A robot vacuum's drawer collects dust and holds mop water. Design its tub; a top with filters and lid closes it at z 68. x from the robot's middle, y forward from the axle, z from the floor (mm).

- Bay: x ±102.4, front wall y -49.1, cut away above z 46 within x ±48.5; rear follows radius 157.2; underside z 10.
- Dust and filters 560 ml, water 190 ml, kept apart. Levels visible.
- Inlet flap: button-in rubber, 60 × 18 opening, centre x 0, z 29.
- Air outlet: a frame on the top, welded into the front wall, x 36.4 to 77.6, down to z 51.4.
- Air pump: upright, 14 × 36, its head 15.4 across from 22 up, at (-89.3, -76), dry. Its 3.5 tube crosses to the water at z 64.5.
- Contact rivets, 2 mm: front, x -91 and -86, z 60.
- Water valves: 5 mm holes at (±50, -126).
- Mop plate: 6.7 pegs to z 14 at (±58, -74), (±66, -128), with 4 × 2 magnets.
- Latch: rear middle, 20 wide, y -154 to -144, presses down 3 from z 48 onto a spring seated at z 34.
- Lid's hook: front, x 2 to 20, catches at z 56.5; its thumb tab, x 6 to 16, rises ahead of it.
- Drops, detergent; 100,000 a year.

Clear PC shows both levels and is tough, but drops and detergent, which can craze it, are to be tested. The top can be welded to it, so the water needs no gasket.

One tub holds four rooms. Dust and filters take the front, about 177 × 68 × 55 mm or 660 ml. The water lies behind, round the rear curve, 215 ml. The pump and the latch each get a dry pocket. Outer walls are 2.5 mm and the dividers 2, all tapered so that the core draws upward. Only the inlet and the rivet holes need slides, both from the front.

The air outlet, tube, latch and hook pass through notches open to the rim, which saves further slides. Two ears outside the front wall catch the lid's hook.

The mop's sockets are 7.4 wide for 6.7 pegs, because four pegs on one plate never match exactly. Each has 1.4 mm of wall round it and 1.6 above the magnet, so no water from the tank reaches it. From below the magnet's face lies open to the wet mop, so the magnets must be epoxy-coated. Between each rear socket and the divider a slit about 0.4 mm wide and 5 deep would be left, where the core's steel would soon break; a web 6 wide, as high as the socket, fills it, and beside the web the steel is at least 1.3 thick. A raised seat carries the latch's spring, and a cup holds the pump's foot.

CAD program (build123d, mm):

```python
"""Container."""

import math
from functools import cache
from build123d import *

SKIN = 2.5  # walls of the housing
WALL = 2
THIN = 1.6  # walls of small cases
DRAFT = 0.6
PLAY = 0.3  # between mouldings that pass each other
SIDES = (1, -1)  # right, left
ASTERN = (0, -1, 0)
RIGHT = (1, 0, 0)
BELLY = 10
FLOOR = BELLY + SKIN
TOP = 79
REAR_R = 157.2
THROAT = (-29, 29, 21, 39)  # the clear opening, x and z
DUCT_MOUTH = (40, 74, 55, 63)
BIN_X = 102
BIN_Y = -49.5
BIN_RIM = 68
DUST_X, DUST_Y, PUMP_Y, DIVIDER = -77.5, -120, -114, 2
CATCH_X = 11
CATCH_W = 18
CATCH_Z = 56.5
THUMB_W = 10
SPOUT_WALL = 3.6
LATCH_X = 10
LATCH_Y = (-154.2, -144)
LATCH_Z = 48
LATCH_TRAVEL = 3
LATCH_SEAT = 34
LATCH_PLAY = 0.4
PUMP_AT = (-89.3, -76)
PUMP_D = 14
CONTACT_X = (-91, -86)
CONTACT_Z = 60
TUBE_D = 3.5
TUBE_Z = 64.5
TUBE_SQUEEZE = 0.15
SADDLE_W = 7
RIVET_D = 2
FLAP_LIP = 0.9
DRIPS = [(s * 50, -126) for s in SIDES]
MAGNET_D, MAGNET_T, MAGNET_Z, MOP_PEG_D, MOP_PEG_PLAY = 4, 2, 14, 6.7, 0.7
MOP_PEGS = [(s * x, y) for x, y in ((58, -74), (66, -128)) for s in SIDES]


def drafted(face, z0, z1, draft=DRAFT):
    """The face at z0, drawn out to z1. It narrows on its way by the draft; a negative draft widens it."""
    solid = Solid.extrude(face.moved(Location((0, 0, z0))), (0, 0, z1 - z0))
    walls = [f for f in solid.faces() if abs(f.normal_at().Z) < 0.5]
    return solid.draft(walls, Plane((0, 0, z0), z_dir=(0, 0, z1 - z0)), draft) if draft else solid


def Pad(sketch, z0, z1, draft=DRAFT, mode=Mode.ADD):
    """A sketch, extruded with draft from z0 to z1."""
    return BasePartObject(Part([drafted(face, z0, z1, draft) for face in sketch.faces()]), mode=mode)


def Block(x0, x1, y0, y1, z0, z1, r=0, draft=DRAFT, mode=Mode.ADD):
    """A drafted block with corner radius r, which has the given outline at z0."""
    return Pad(region(x0, x1, y0, y1, r), z0, z1, draft, mode)


def Peg(d, z0, z1, draft=DRAFT, mode=Mode.ADD):
    """A drafted round post or hole, d across at z0."""
    return Pad(Face(Wire.make_circle(d / 2)), z0, z1, draft, mode)


def Turned(*outline, mode=Mode.ADD):
    """An outline of (radius, z), revolved about Z."""
    return BasePartObject(Solid.revolve(Face(Wire.make_polygon([(r, 0, z) for r, z in outline])), 360, Axis.Z), mode=mode)


def Across(x0, x1, *outline, mode=Mode.ADD):
    """An outline of (y, z), extruded from x0 to x1."""
    return BasePartObject(Solid.extrude(Face(Wire.make_polygon([(x0, y, z) for y, z in outline])), (x1 - x0, 0, 0)), mode=mode)


def rounded(corners, r=0):
    """A polygon whose corners have the radius r."""
    with BuildSketch() as plan:
        turning = sum(a[0] * b[1] - a[1] * b[0] for a, b in zip(corners, [*corners[1:], corners[0]]))
        Polygon(*(corners if turning > 0 else corners[::-1]), align=None)
        if r:
            fillet(plan.vertices(), r)
    return plan.sketch


def region(x0, x1, y0, y1, r=0):
    return rounded([(x0, y0), (x1, y0), (x1, y1), (x0, y1)], r)


def bore(d, z0, z1):
    """A short plain hole."""
    Peg(d, z0, z1, 0, Mode.SUBTRACT)


def lean(depth, draft=DRAFT):
    return depth * math.tan(math.radians(draft))


def bilge(inset):
    """Keeps what lies inside the chamfer round the lower edge of the rear."""
    r = REAR_R - 4.7 - 0.4 * inset
    Turned((0, BELLY + inset), (r, BELLY + inset), (r + 8, BELLY + inset + 8), (r + 8, TOP), (0, TOP), mode=Mode.INTERSECT)


def rearward(x, y, z):
    return Location(Plane((x, y, z), x_dir=RIGHT, z_dir=ASTERN))


def bin_front(z):
    return BIN_Y - lean(BIN_RIM - z, 0.52)


FLAP_PLACE = rearward(0, bin_front(sum(THROAT[2:]) / 2), 0)


def bin_plan(inset=0, half=BIN_X):
    with BuildSketch() as plan:
        add(rounded([(inset - half, BIN_Y - inset), (inset - half, -180), (half - inset, -180), (half - inset, BIN_Y - inset)], 7.6 - inset))
        Circle(REAR_R - inset, mode=Mode.INTERSECT)
    return plan.sketch


def water_room(inset=0):
    wall, cut = DIVIDER + inset, Mode.SUBTRACT
    with BuildSketch() as water:
        add(bin_plan(SKIN + inset))
        add(region(DUST_X - wall, 120, DUST_Y - wall, 0, 2.5 + wall), mode=cut)
        add(region(-120, 0, PUMP_Y - wall, 0), mode=cut)
        add(region(-LATCH_X - 0.5 - wall, LATCH_X + 0.5 + wall, -170, LATCH_Y[1] + LATCH_PLAY + wall, wall), mode=cut)
        fillet(water.vertices().sort_by(Axis.X)[-1], 2.5 - inset)
    return water.sketch


def bin_rooms():
    """Dust and filters in front (660 ml), a dry pocket for the pump and one for the latch, and water round the rear (215 ml)."""
    dry = (region(DUST_X, 110, DUST_Y, 0, 3), region(-110, DUST_X - DIVIDER, PUMP_Y, 0, 3), region(-LATCH_X - 0.5, LATCH_X + 0.5, -170, LATCH_Y[1] + LATCH_PLAY))
    return [*[bin_plan(SKIN) & room for room in dry], water_room()]


def spout(y0, y1):
    """The frame round the air outlet. It belongs to the container's top, and is welded into a notch of the container."""
    x0, x1, z0, _ = DUCT_MOUTH
    Block(x0 - SPOUT_WALL, x1 + SPOUT_WALL, y0, y1, BIN_RIM, z0 - SPOUT_WALL, draft=0.52)


def saddle(y0, y1):
    """Closes the divider over the air tube in the same way."""
    Block(PUMP_AT[0] - SADDLE_W / 2, PUMP_AT[0] + SADDLE_W / 2, y0, y1, BIN_RIM, TUBE_Z, draft=0.52)


def tube_seat(mode):
    with Locations(Plane.XZ), Locations((PUMP_AT[0], TUBE_Z)):
        Peg(TUBE_D - 2 * TUBE_SQUEEZE, -PUMP_Y - 1, -PUMP_Y + 3, 0, mode)


@cache
def bin_notches():
    """Openings from the rim down: for the spout, the latch, the air tube and the dust lid's hook."""
    with BuildPart() as notches:
        spout(BIN_Y - 4, BIN_Y + 2)
        Block(1.5 - LATCH_X, LATCH_X - 1.5, -165, LATCH_Y[0], LATCH_Z, 80, draft=-DRAFT)
        saddle(PUMP_Y - 3, PUMP_Y + 1)
        tube_seat(Mode.ADD)
        with BuildPart():
            x0, x1 = CATCH_X - CATCH_W / 2 - PLAY, CATCH_X + CATCH_W / 2 + PLAY
            Across(x0 - 1, x1 + 1, (BIN_Y + 0.15, CATCH_Z), (BIN_Y + 3.3, CATCH_Z), (BIN_Y + 4.4, BIN_RIM), (BIN_Y + 0.03, BIN_RIM))
            Block(x0, x1, BIN_Y - 1, BIN_Y + 6, CATCH_Z, BIN_RIM, draft=-DRAFT, mode=Mode.INTERSECT)
        Block(CATCH_X - THUMB_W / 2 - PLAY, CATCH_X + THUMB_W / 2 + PLAY, BIN_Y + 3, BIN_Y + 7, CATCH_Z, BIN_RIM, draft=-DRAFT)  # the thumb tab rises here
    return notches.part


cut = Mode.SUBTRACT
x0, x1, z0, z1 = THROAT
with BuildPart() as tub:
    Pad(bin_plan(), BIN_RIM, BELLY, 0.52)
    bilge(0)
    with BuildPart(mode=cut):
        for room in bin_rooms():
            Pad(room, BIN_RIM, FLOOR, 0.52)
        bilge(SKIN)
    Block(CATCH_X - CATCH_W / 2 - 2.4, CATCH_X + CATCH_W / 2 + 2.4, BIN_Y - 1, BIN_Y + 6, BIN_RIM, CATCH_Z)  # the dust lid's hook catches under these two ears
    add(bin_notches(), mode=cut)
    with Locations(FLAP_PLACE):
        Block(x0 - 1, x1 + 1, z0 - 1, z1 - 1, -1, SKIN + 1, 3, 0, cut)  # inlet
        Block(x0 - 1.9, x1 + 1.9, z0 - 1.9, z1 - 0.1, -1, FLAP_LIP, 3.9, 0, cut)
    with Locations(Plane.XZ), Locations(*[(x, CONTACT_Z) for x in CONTACT_X]):
        bore(RIVET_D + 0.05, -BIN_Y - 1, -BIN_Y + 4)
    with Locations((0, sum(LATCH_Y) / 2)):  # seat of the latch's spring
        Block(-4, 4, -5.5, 6, LATCH_SEAT, FLOOR, draft=-DRAFT)
        Peg(3.8, LATCH_SEAT, LATCH_Z - LATCH_TRAVEL, 1)
        Block(-2.3, 2.3, -3.2, 4.6, BELLY, LATCH_SEAT - WALL, 1, mode=cut)
    with Locations(PUMP_AT):
        Peg(PUMP_D + 2.9, FLOOR + 10, FLOOR, -DRAFT)
        Block(-10.5, 10.5, -5, 5, FLOOR + 10, FLOOR, draft=-DRAFT)
        Peg(PUMP_D + 0.1, FLOOR, FLOOR + 10, -0.52, cut)
    with Locations(*MOP_PEGS[2:]):  # webs from the rear sockets to the divider, where the core's steel would be too thin
        Block(-3, 3, 0, 7, MAGNET_Z + MAGNET_T + THIN, FLOOR, draft=-DRAFT)
    with Locations(*MOP_PEGS):
        Peg(MOP_PEG_D + 3.5, MAGNET_Z + MAGNET_T + THIN, FLOOR, -DRAFT)
        Peg(MOP_PEG_D + MOP_PEG_PLAY, BELLY, MAGNET_Z, mode=cut)
        bore(MAGNET_D + 0.1, MAGNET_Z, MAGNET_Z + MAGNET_T)
    with Locations(*DRIPS):
        bore(5, BELLY, FLOOR)

result = tub.part
```
